Under each rotor of a 70 g toy quadcopter, one piece holds motor and rotor bearings and serves as the landing leg. Datum: rotor axis, x toward the craft's centre, heights from the floor, mm.
- Frame: underside at 29, with spokes 4.2 wide at 0, 120 and 240°. Above is a cup of 6.6 inner radius. Countersunk 1.4 screws enter at 8.8 out on the 120 and 240° spokes and at (15.5, 0.7).
- Motor: can 7 x 16, top at 28.8, shaft up. Its axis must run 6.00 from the rotor's. It reaches 70 °C and gives 1 mN m. A pinion on its shaft drives a gear on the rotor's shaft, 9.4 across, with its underside at 30.15.
- Bushes: 3 across, 2 long, undersides at 22.6 and 28. The shaft enters from below; its head is 2.4.
- Two 0.6 leads run from the can's lower end to the 0° spoke, hidden.
- Rubber foot: stem 2.8 x 2.6, barb 3.6, shoulder at 3.4.
- Hard landings from 1 m.
- 400,000 a year.

Hard landings and a warm press fit ask for a tough, springy plastic, so this is PP, injection moulded and parted at height 29.

The motor stands in the leg, in a sleeve that two slots allow to spring. Five lands, 6.9 mm across, grip the 7 mm can over its length; the bore between them is drafted and clears it. The two broad lands lie on the side to which the gears push the can. Motor and bushes spread their seats by about 0.05 mm, so I mould them 5.95 apart to get 6.00.

The upper bush is pressed in from above and the lower from below, into 2.9 mm seats. Both are then reached by straight mould pins.

Below the motor the leg slims to 4.9 mm at the foot, whose barb snaps in behind a neck 2.6 mm long. A duct, about 3 mm wide, takes the leads up to the spoke. It starts at height 9, below the can, because the leads lie in a slot through the leg's wall: a duct from height 21 would leave 11 mm of the slot open toward the craft's centre, with the leads in sight. Its floor, 0.8 mm thick, closes the slot's foot. The inner screw is driven up past the duct, which stands 1.5 mm from the screw's axis, so the driver needs a blade no thicker than 2.5 mm over its last 19 mm. Three ears, 1.2 mm thick, carry the screws, and three pilots with 0.1 mm of play centre the piece in the cup.

The part in build123d (millimetres):

```python
"""Motor carrier."""

import functools
import math
from build123d import *

SEAM = 29  # underside of rings, spokes and cups
WALL = 0.8
DRAFT = 0.6
SINK_D = 2.6
CLEAR_D = 1.6
SPOKE_ANGLES = [0, 120, 240]
SPOKE_ROWS = [(SEAM, 4.2), (32.4, 4.05), (34.2, 2)]  # height, width
SPREAD = 0.05  # the motor and the bushes, pressed in, push their seats this far apart
CENTRES = 6 - SPREAD  # rotor to motor, as moulded; the gears run at 6
CUP_ROWS = [(SEAM, 7.4, 5.3), (34.7, 7.25, 5.15), (36, 6.3, 4.2)]  # height, radius at the rotor, radius at the motor
CUP_ROOM_ROWS = [(SEAM, 6.6, 4.5), (34.4, 6.45, 4.35), (35.3, 5.8, 3.7), (36, 5.8, 3.7)]
EAR_AT, EAR_THICK = 8.8, 1.2
INNER_EAR_AT, INNER_EAR_D = 15.5, 4.8
INNER_SCREW_OFFSET = 0.7
LEAD_IN = 0.6
MOTOR_D = 7
MOTOR_LENGTH = 16
MOTOR_TOP = SEAM - 0.2
MOTOR_SEAT = MOTOR_TOP - MOTOR_LENGTH
PRESS = 0.1  # on the diameter: the bushes' seats, and the lands round the motor
LANDS = [(45, 1.5), (110, 0.5), (180, 0.5), (250, 0.5), (315, 1.5)]  # angle and width; the mesh pushes the can on to the broad ones
BOWL_ROWS = [(21.7, 2.75, 4.65), (23.3, 2.9, 4.7), (26.5, 7.3, 5.2), CUP_ROWS[0]]
BOWL_ROOM = [(2.4, SEAM), (2.5, 24.5), (3.2, 24.5), (6.5, 26.9), (6.6, SEAM)]  # radius, height
RIB_ANGLES, LOCATOR_TOP = [75, 180, 285], 30.2
FOOT_HEIGHT = 3.4
STEM_D = 2.8
STEM_LENGTH = 2.6
LEG = [(2.45, FOOT_HEIGHT), (2.85, 4), (3.15, 8.5), (4.45, 12.2), (4.6, BOWL_ROWS[0][0])]  # radius, height
LEG_ROOM = [(2, FOOT_HEIGHT + STEM_LENGTH), (2.3, 9), (2.6, MOTOR_SEAT)]
SLOT_ANGLES, SLOT_WIDTH, SLOT_TOP = [150, 210], 1.2, 20.5
DUCT_END, DUCT_WIDTH, DUCT_BOTTOM = 14, 3, 9  # starts below the can, to hide the leads all the way
BUSH_D, BUSH_BORE, BUSH_LENGTH = 3, 1.5, 2
LOWER_BUSH, UPPER_BUSH, END_PLAY = 22.6, 28, 0.15  # at each end of the rotor's shaft; midway in its play, the gear stands this far above the upper bush
SHAFT_D = BUSH_BORE - 0.03
GEAR_BOTTOM = UPPER_BUSH + BUSH_LENGTH + END_PLAY


def level(z):
    return Plane.XY.offset(z)


def turned(outline, rounds=()):
    """A solid of revolution about z, from (radius, height) corners; rounds: (number of a corner, radius)."""
    with BuildPart() as part:
        with BuildSketch(Plane.XZ) as section:
            with BuildLine():
                Polyline(*outline, close=True)
            make_face()
            for corner, radius in rounds:
                fillet(section.vertices().sort_by_distance(outline[corner])[0], radius)
        revolve(axis=Axis.Z)
    return part.part


def core_of(outline):
    """The same, filled to the axis."""
    return turned([(0, outline[0][1]), *outline, (0, outline[-1][1])])


def pod_shape(rows):
    """The egg that holds rotor and motor, lofted through (height, rotor radius, motor radius)."""
    with BuildPart() as part:
        for z, big, small in rows:
            touch = math.degrees(math.acos((big - small) / CENTRES))
            a, b = Vector(big, 0).rotate(Axis.Z, touch), Vector(small, 0).rotate(Axis.Z, touch) + (CENTRES, 0)
            with BuildSketch(level(z)):
                with BuildLine():
                    ThreePointArc(a, (-big, 0), (a.X, -a.Y))
                    Line((a.X, -a.Y), (b.X, -b.Y))
                    ThreePointArc((b.X, -b.Y), (CENTRES + small, 0), b)
                    Line(b, a)
                make_face()
        loft(ruled=True)
    return part.part


def bar(rows, start, end):
    """A drafted bar along x, lofted through (height, width)."""
    with BuildPart() as part:
        for z, width in rows:
            with BuildSketch(level(z)):
                with Locations(((start + end) / 2, 0)):
                    Rectangle(end - start - 0.04 * abs(z - rows[0][0]), width)
        loft(ruled=True)
    return part.part


EARS = [Rot(0, 0, angle) * Pos(EAR_AT, 0) for angle in SPOKE_ANGLES[1:]]
CARRIER_SCREWS = [*EARS, Pos(INNER_EAR_AT, INNER_SCREW_OFFSET)]


def countersink(z, head_d=SINK_D, clear_d=CLEAR_D):
    """A 90 degree seat that opens downward at z, with its clearance hole."""
    return core_of([(head_d / 2, z), (clear_d / 2, z + (head_d - clear_d) / 2), (clear_d / 2, z + 3)])


def motor_seat():
    """Five lands grip the can over its whole length and spring the slit sleeve open, so that it still holds the motor when warm; the bore between them is drafted."""
    bore = MOTOR_D / 2 + 0.02
    with BuildPart() as part:
        add(core_of([*LEG_ROOM, (bore, MOTOR_SEAT), (bore + 0.15, SEAM - LEAD_IN), (bore + 0.25, SEAM), (bore + 0.27, GEAR_BOTTOM)]))
        for angle, width in LANDS:
            with Locations(Rot(0, 0, angle)):
                add(bar([(SEAM, width), (MOTOR_SEAT, width + 0.3)], MOTOR_D / 4, MOTOR_D), mode=Mode.SUBTRACT)
        crest = (MOTOR_D - PRESS) / 2
        add(core_of([(crest, MOTOR_SEAT), (crest, SEAM - LEAD_IN), (bore + 0.2, SEAM)]))
    return part.part


def carrier_room():
    """What the carrier has hollow from above: bowl, motor seat, leg, duct and upper bush seat."""
    with BuildPart() as part:
        add(turned(BOWL_ROOM))
        with Locations((CENTRES, 0)):
            add(core_of([(MOTOR_D / 2 + 1.05, BOWL_ROWS[0][0]), (MOTOR_D / 2 + 0.9, SEAM)]), mode=Mode.SUBTRACT)
        with Locations(*[Rot(0, 0, angle) for angle in RIB_ANGLES]):
            add(bar([(BOWL_ROWS[1][0], WALL + 0.2), (SEAM, WALL)], 1, CUP_ROWS[0][1]), mode=Mode.SUBTRACT)
        with Locations((CENTRES, 0)):
            add(motor_seat())
        add(bar([(SEAM, DUCT_WIDTH - 2 * WALL + 0.35), (LEG_ROOM[1][1] + 0.8, DUCT_WIDTH - 2 * WALL - 0.05)], CENTRES + 1, DUCT_END - WALL))
        add(core_of([(SHAFT_D / 2 + 0.3, UPPER_BUSH - 1), (SHAFT_D / 2 + 0.3, UPPER_BUSH), ((BUSH_D - PRESS) / 2, UPPER_BUSH),
                     ((BUSH_D - PRESS) / 2, UPPER_BUSH + BUSH_LENGTH - 0.4), (BUSH_D / 2 + 0.2, UPPER_BUSH + BUSH_LENGTH - 0.2)]))
    return part.part


@functools.cache
def make_motor_carrier():
    with BuildPart() as part:
        add(pod_shape(BOWL_ROWS))
        with Locations((CENTRES, 0)):
            add(core_of(LEG))
        add(core_of([(BOWL_ROOM[0][0] - 0.05, SEAM), (BOWL_ROOM[0][0] - 0.1, UPPER_BUSH + BUSH_LENGTH - 0.2)]))
        # duct for the leads, and an ear under each spoke
        with BuildSketch(level(SEAM)):
            with Locations((DUCT_END, 0)):
                Rectangle(DUCT_END - CENTRES, DUCT_WIDTH + 0.3, align=(Align.MAX, Align.CENTER))
        extrude(amount=DUCT_BOTTOM - SEAM, taper=DRAFT)
        fillet(part.edges().filter_by(Axis.Y).sort_by_distance((DUCT_END, 0, DUCT_BOTTOM))[0], 0.5)
        with BuildSketch(level(SEAM)):
            with Locations((INNER_EAR_AT, 0)):
                Circle(INNER_EAR_D / 2)
                Rectangle(INNER_EAR_AT - CENTRES, SPOKE_ROWS[0][1], align=(Align.MAX, Align.CENTER))
            with Locations(*EARS):
                with Locations((-2, 0)):
                    SlotCenterToCenter(4, SPOKE_ROWS[0][1])
        extrude(amount=-EAR_THICK)
        add(carrier_room(), mode=Mode.SUBTRACT)
        # three pilots that centre it in the cup
        reach = CUP_ROOM_ROWS[0][1] - 0.1
        for angle in RIB_ANGLES:
            with BuildSketch(Plane.XZ.rotated((0, 0, angle))):
                Polygon((reach - 1.1, SEAM), (reach, SEAM), (reach, LOCATOR_TOP - 0.4), (reach - 0.3, LOCATOR_TOP), (reach - 1.05, LOCATOR_TOP), align=None)
            extrude(amount=WALL / 2, both=True)
        # from below: lower bush seat, screw seats, foot socket, and the slots that let the sleeve grip
        add(core_of([(BUSH_D / 2 + 0.2, LEG[2][1]), (BUSH_D / 2 + 0.07, LOWER_BUSH), ((BUSH_D - PRESS) / 2, LOWER_BUSH + 0.2), ((BUSH_D - PRESS) / 2, LOWER_BUSH + BUSH_LENGTH),
                     (SHAFT_D / 2 + 0.35, LOWER_BUSH + BUSH_LENGTH), (SHAFT_D / 2 + 0.3, UPPER_BUSH - 1)]), mode=Mode.SUBTRACT)
        with Locations(*CARRIER_SCREWS):
            add(countersink(SEAM - EAR_THICK), mode=Mode.SUBTRACT)
        with Locations((CENTRES, 0)):
            add(core_of([(STEM_D / 2 + 0.3, FOOT_HEIGHT), (STEM_D / 2, FOOT_HEIGHT + 0.4), (STEM_D / 2 - 0.03, LEG_ROOM[0][1])]), mode=Mode.SUBTRACT)
            with Locations(*[Rot(0, 0, angle) for angle in SLOT_ANGLES]):
                add(bar([(LEG[2][1], SLOT_WIDTH + 0.3), (SLOT_TOP, SLOT_WIDTH)], MOTOR_D / 2 - 0.35, MOTOR_D), mode=Mode.SUBTRACT)
    return part.part


result = make_motor_carrier()
```
